Output member of a planetary stage: it carries three planets and delivers up to 58 N m; without load it turns at up to 788 rpm. Positions are measured forward from its rear face.

- Planets: 16.1 mm over their tips, 16.4 wide, centred at 12, on a 13.65 mm radius. Pins 6 mm, 24 long; 1.4 kN each.
- The ring gear round them has a 40.7 mm bore.
- A 14 mm sun enters from the rear, as far as 19.8. The 15 mm nose that holds it follows as far as 3.4.
- Two bearings, 17 x 35 x 10, together from 40.5 to 60.5. A circlip must hold them. The bore behind them is 24 mm.
- The driven gear has a 14 mm hexagon socket from 68.5 to 92.5.

Lubricated with grease. Yearly need: 400.

Cage and shaft are one piece of tempered 42CrMo4, so no joint has to carry the torque. It is turned from bar; windows and hexagon are milled.

The cage is 40 mm across, 0.3 clear of the ring gear all round, and 24 long like its pins. Three windows, 16.8 wide, give the planets 0.4 mm of play and leave cheeks of 3.6. Cheek pressure is 700 / (6 × 3.6) = 32 MPa. A 15.5 mm blind bore admits the sun and clears the nose behind it by 0.25 all round.

The shank ahead is 21 mm, which just lets the pin drill pass at 10.65 mm from the axis. A ground 17.01 seat carries the bearings, with a circlip groove at 60.5. A sharp corner at its shoulder, at 40.5, cannot be ground: the wheel leaves a radius there, and the bearing's own corner clears only 0.3. So the seat has an undercut at the shoulder, 0.2 deep and 2 wide, with a radius of 0.4. That radius rises only 0.2 above the seat, so the bearing sits flat on the shoulder. The 16.61 left at the root is still thicker than the 16.2 in the circlip groove.

The end is a 13.96 hexagon, 19 long, so 18 mm engages. It is the weakest section in torsion, at about 110 MPa.

The part in OpenSCAD (millimetres):

```openscad
// Second carrier.

$fn = 96;
eps = 0.01;

LEAD_IN = 0.5;
PRESS = 0.02;  // interference of the pins
SEAT = 0.01;  // interference of the bearing seat, k5
INPUT_HEX = 14;
PLANET_MODULE = 0.7;
SUN_TEETH = 18;
PLANET_TEETH = 21;
PLANETS = 3;
PLANET_PLAY = 0.4;
PLANET_R = PLANET_MODULE * (SUN_TEETH + PLANET_TEETH) / 2;
WIDE_FACE = 16.4;
WIDE_PIN = [6, 24];
CAGE_D = 40;
SECOND_CAGE = WIDE_PIN[1];
SUN_ROOM = 15.5;
WINDOW_SPAN = 23;
WINDOW_CORNER = 3.4;
WINDOW_FLOOR = 3;
SECOND_WINDOW = [SECOND_CAGE / 2, WIDE_FACE + PLANET_PLAY];  // middle, width
SECOND_CARRIER_OUTSIDE = [[CAGE_D, SECOND_CAGE, 0.3], [21, 16.5, 0.3], [17 + SEAT, 46, 1]];  // diameter, length, lead-in
SECOND_CARRIER_BORE = [SUN_ROOM, SECOND_WINDOW[0] + SECOND_WINDOW[1] / 2];  // diameter, depth
SHANK_GROOVE = [16.2, 60.5, 1.1];  // DIN 471: diameter, z, width
SHANK_HEX_LENGTH = 19;
SEAT_SHOULDER = SECOND_CARRIER_OUTSIDE[0][1] + SECOND_CARRIER_OUTSIDE[1][1];
SEAT_UNDERCUT = [0.4, 0.2, 2, 0.75];  // DIN 509 E 0.4 x 0.2 at the bearings' shoulder: radius, depth, width, length of its run-out at 15 degrees
LENGTH = SEAT_SHOULDER + SECOND_CARRIER_OUTSIDE[2][1];


// The stepped outside, with a lead-in on each edge that stands out and the undercut at the seat's shoulder.
module turned() {
    cage = SECOND_CARRIER_OUTSIDE[0];
    collar = SECOND_CARRIER_OUTSIDE[1];
    seat = SECOND_CARRIER_OUTSIDE[2];
    radius = SEAT_UNDERCUT[0];
    root = seat[0] / 2 - SEAT_UNDERCUT[1];
    undercut_end = SEAT_SHOULDER + SEAT_UNDERCUT[2];

    rotate_extrude()
        polygon(concat(
            [
                [0, 0],
                [cage[0] / 2 - cage[2], 0],
                [cage[0] / 2, cage[2]],
                [cage[0] / 2, cage[1] - cage[2]],
                [cage[0] / 2 - cage[2], cage[1]],
                [collar[0] / 2, cage[1]],
                [collar[0] / 2, SEAT_SHOULDER - collar[2]],
                [collar[0] / 2 - collar[2], SEAT_SHOULDER]
            ],
            [for (a = [270 : -7.5 : 180])
                [root + radius + radius * cos(a), SEAT_SHOULDER + radius + radius * sin(a)]],
            [
                [root, undercut_end - SEAT_UNDERCUT[3]],
                [seat[0] / 2, undercut_end],
                [seat[0] / 2, LENGTH - seat[2]],
                [seat[0] / 2 - seat[2], LENGTH],
                [0, LENGTH]
            ]
        ));
}

// A blind bore from below, with a lead-in; it ends square.
module bored(d, depth) {
    translate([0, 0, -eps]) {
        cylinder(d = d, h = depth + eps);
        cylinder(r1 = d / 2 + LEAD_IN + eps, r2 = d / 2, h = LEAD_IN + eps);
    }
}

module groove(d, z, width) {
    translate([0, 0, z])
        difference() {
            cylinder(d = CAGE_D, h = width);
            translate([0, 0, -eps])
                cylinder(d = d, h = width + 2 * eps);
        }
}

module hexagon(across_flats) {
    circle(r = across_flats / 2 / cos(30), $fn = 6);
}

module cage_windows(middle, width) {
    for (k = [0 : PLANETS - 1])
        rotate([0, 0, 360 * k / PLANETS])
            translate([WINDOW_FLOOR, 0, middle])
                rotate([0, 90, 0])
                    hull()
                        for (x = [-1, 1], y = [-1, 1])
                            translate([x * (width / 2 - WINDOW_CORNER), y * (WINDOW_SPAN / 2 - WINDOW_CORNER), 0])
                                cylinder(r = WINDOW_CORNER, h = CAGE_D / 2);
}

difference() {
    turned();
    bored(SECOND_CARRIER_BORE[0], SECOND_CARRIER_BORE[1]);
    groove(SHANK_GROOVE[0], SHANK_GROOVE[1], SHANK_GROOVE[2]);
    cage_windows(SECOND_WINDOW[0], SECOND_WINDOW[1]);

    // hexagon of the shank
    translate([0, 0, LENGTH - SHANK_HEX_LENGTH])
        linear_extrude(SHANK_HEX_LENGTH + eps)
            difference() {
                circle(INPUT_HEX);
                hexagon(INPUT_HEX - 0.04);
            }

    // planet pins
    for (k = [0 : PLANETS - 1])
        rotate([0, 0, 360 * k / PLANETS])
            translate([PLANET_R, 0, -eps])
                cylinder(d = WIDE_PIN[0] - PRESS, h = SECOND_CAGE + 2 * eps);
}
```
